The rope drum of a 150 kg winch, with the motor standing still inside it. Positions run along its axis from the inner face of the left frame ring, in mm.

- Rope: 4 mm, 26 m, 1,470 N. It is laid at 4.2 mm a turn over a 62 mm stroke and bent over 16 diameters or more. Crews change it from outside.
- Frame rings: 147 mm bores, from −5 to 0 and 70 to 75. Rope must not slip in beside the drum.
- Bearings: 25 mm bore, −14 to −7; 90 mm bore, 76 to 89.
- Drive: two pieces with hexagon holes 21.04 across flats, −52 to −28; torque 96 Nm.
- A gear cage with a 20 mm bore rides on the left end from −58.5 to −53, with 0.15 mm of play.
- Motor: 74 mm across, from 19 to the open right end. Its 12 mm shaft passes left through a 12 × 22 × 7 seal at −2 to 5.
- 300 a year.

One piece carries rope, torque and both bearings, so I cast it in ductile iron in sand and turn it all over, with the two seats true to each other.

The barrel is 78 mm inside, 2 mm clear of the motor, and 94 mm outside. That leaves an 8 mm wall and bends the rope at 98 mm, or 24.5 diameters. With 68 mm between the flanges, five layers of 15.2 turns hold 27.2 m and reach 134 mm. The flanges are 146 mm across: 6 mm above the top layer and 0.5 mm inside the frame rings, too tight for the rope.

The rope's tail lies in a 4.5 mm hole drilled as a chord through the barrel's solid left end, 2.75 mm from the left flange, so that the first turn starts there. Two M5 set screws clamp it from outside.

On the left, the hub has a seat for the 25 mm bearing, a hexagon 20.96 across flats for the drive, and a 19.85 mm nose for the cage.

The part in OpenSCAD (millimetres):

```openscad
// Drum, along Z. The inner face of the left frame ring, from which the brief's positions run, lies at z = 5.

$fn = 96;
eps = 0.01;

PITCH = 0.8;  // M5
LEFT_BEARING = [25, 37, 7];  // sealed 6805
LEFT_BEARING_Z = -9;
RIGHT_BEARING = [90, 115, 13];  // 6818
RIGHT_BEARING_Z = 81;
DRIVE_Z = -47;
CAGE_FLOAT = 0.15;  // play on its two journals, so that the planets share the load
HUB_HEX = 21;
ROPE_D = 4;
CORE_D = 94;
LAYERS = 5;
FLANGE_T = 5;
ROPE_Z = 6;
ROPE_W = 68;
WOUND_D = CORE_D + 2 * LAYERS * ROPE_D;
FLANGE_D = WOUND_D + 3 * ROPE_D;
BARREL_BORE = 78;
BARREL_CORE = [74, 21];
WEB_Z = 10;
WEB_RIM = [62, 19];
HUB_BORE = 13;
HEX_END = -23;
SEAL = [12, 22, 7];

// the rope's tail is clamped in a chord beside the flange
ANCHOR_Y = 38;
ANCHOR_Z = ROPE_Z + 2.75;
ANCHOR_D = 4.5;
ANCHOR_L = 64;
ANCHOR_SCREWS = [-6, 6];
ANCHOR_TAPPED = 10.5;

// [diameter, z] corners of a stepped round that starts at z; each step is [diameter, where it ends].
function stepped(z, steps) = [
    for (i = [0 : len(steps) - 1])
        for (end = [i == 0 ? z : steps[i - 1][1], steps[i][1]])
            [steps[i][0], end]
];

// A round piece from its [diameter, z] corners.
module turned(outside, inside) {
    corners = concat(outside, [for (i = [len(inside) - 1 : -1 : 0]) inside[i]]);
    rotate_extrude($fn = 360)
        polygon([for (c = corners) [c[0] / 2, c[1]]]);
}

// A blind thread down from z = 0, drilled three pitches deeper.
module tap(d, depth) {
    translate([0, 0, -depth])
        cylinder(d = d, h = depth);
    translate([0, 0, -depth - 3 * PITCH])
        cylinder(d = d - PITCH, h = depth + 3 * PITCH);
}

DRUM = stepped(-53.5, [
    [20 - CAGE_FLOAT, DRIVE_Z],
    [24.2, HEX_END],
    [25.01, LEFT_BEARING_Z + LEFT_BEARING[2]],
    [28.5, ROPE_Z - FLANGE_T],
    [FLANGE_D, ROPE_Z],
    [CORE_D, ROPE_Z + ROPE_W],
    [FLANGE_D, ROPE_Z + ROPE_W + FLANGE_T],
    [96, RIGHT_BEARING_Z],
    [90.02, RIGHT_BEARING_Z + RIGHT_BEARING[2]]
]);
DRUM_INSIDE = stepped(DRUM[0][1], [
    [HUB_BORE, WEB_Z - SEAL[2] - 0.5],
    [SEAL[1], WEB_Z],
    WEB_RIM,
    BARREL_CORE,
    [BARREL_BORE, DRUM[len(DRUM) - 1][1]]
]);

module hex_flats() {
    translate([0, 0, DRIVE_Z - eps])
        linear_extrude(HEX_END - DRIVE_Z + eps)
            difference() {
                circle(HUB_HEX);
                circle(d = 2 * (HUB_HEX / 2 - 0.02) / cos(30), $fn = 6);
            }
}

module anchor() {
    translate([-ANCHOR_L / 2, ANCHOR_Y, ANCHOR_Z])
        rotate([0, 90, 0])
            cylinder(d = ANCHOR_D, h = ANCHOR_L);  // the mouth's edge is rounded by hand
}

module anchor_taps() {
    for (x = ANCHOR_SCREWS)
        translate([x, CORE_D / 2, ANCHOR_Z])
            rotate([-90, 0, 0])
                tap(5, ANCHOR_TAPPED);
}

module drum() {
    difference() {
        turned(DRUM, DRUM_INSIDE);
        hex_flats();
        anchor();
        anchor_taps();
    }
}

drum();
```
